When a compass lid shuts it pushes a pin down, and this piece turns that movement into a lift that holds the needle's hub against the glass. Datum is the needle's axis and the case floor: the piece can rock on a lip in the wall at 32 mm radius, 8.3 mm up, with a pocket behind it 2.5 mm high that reaches to 36.9 mm; the pin, at 35.5 mm, is 1.4 mm across with a neck 0.7 across and 1 long, and its shoulder drops from 10.3 to 9.0 mm. The hub, with an underside 4.8 mm across, must rise from 10.7 to 11.5 mm and be held with about 0.2 N; at rest the piece lies on a post 5 mm up, with a flat top 2.5 mm across, round a 0.96 mm wire. Bubble vials swing to within 5.9 mm of the axis and 2.1 mm of the radius to the pin; 1,500 a year.

The pin has more travel than the hub needs, so the lifter must be a lever and a spring at once. It is phosphor bronze strip, 0.3 mm thick and 2.4 wide, laser-cut and bent once.

The bend, 18 degrees at 0.6 mm inside radius, rests on the lip. The pin works 3.5 mm outside it and the hub 32 mm inside, a ratio of about nine. Once the hub meets the glass, the tail turns some 7 degrees further and the strip bends by about 4.2 mm: 3 x 110,000 x 0.0054 x 4.2/34³ = 0.19 N, at about 180 MPa.

The tail's fork is 0.9 mm wide. It takes the pin's neck, and the shoulder presses on both prongs. The other end is a 9 mm eye with a 2.8 mm hole, set 0.6 mm beyond the axis. Its near edge can then rest on the post while the wire stays clear. The narrow strip leaves room for the vials.

The model, in CadQuery:

```python
"""Lifter. The origin is the centre of its bend, about which it rocks."""

import cadquery as cq

WELL_R = 32
LIFT_PIN_R = 35.5
LIFTER_T, LIFTER_W, LIFTER_EYE, LIFTER_HOLE, LIFTER_SHIFT = 0.3, 2.4, 9, 2.8, 0.6
LIFTER_TAIL, TAIL_BEND, TAIL_R, FORK_W = 4.4, 18, 0.6, 0.9
PIN_ARM = LIFT_PIN_R - WELL_R

arm = (
    cq.Workplane("XY", origin=(0, 0, -LIFTER_T - TAIL_R))
    .moveTo(-WELL_R / 2, 0)
    .rect(WELL_R, LIFTER_W)
    .extrude(LIFTER_T)
    .moveTo(-WELL_R - LIFTER_SHIFT, 0)
    .circle(LIFTER_EYE / 2)
    .extrude(LIFTER_T)
    .edges("|Z")
    .edges("<X")
    .fillet(3)
    .moveTo(-WELL_R - LIFTER_SHIFT, 0)
    .circle(LIFTER_HOLE / 2)
    .cutThruAll()
)

# The bend begins at x = 0
bend = (
    cq.Workplane("YZ")
    .moveTo(0, -TAIL_R - LIFTER_T / 2)
    .rect(LIFTER_W, LIFTER_T)
    .revolve(TAIL_BEND, (0, 0, 0), (-1, 0, 0))
)

tail = (
    cq.Workplane("XY", origin=(0, 0, -LIFTER_T - TAIL_R))
    .moveTo(LIFTER_TAIL / 2, 0)
    .rect(LIFTER_TAIL, LIFTER_W)
    .extrude(LIFTER_T)
    .moveTo(LIFTER_TAIL, 0)  # the fork holds the pin by its neck
    .slot2D(2 * (LIFTER_TAIL - PIN_ARM + 0.2) + FORK_W, FORK_W)
    .cutThruAll()
    .rotate((0, 0, 0), (0, 1, 0), -TAIL_BEND)
)

result = arm.union(bend).union(tail)
```
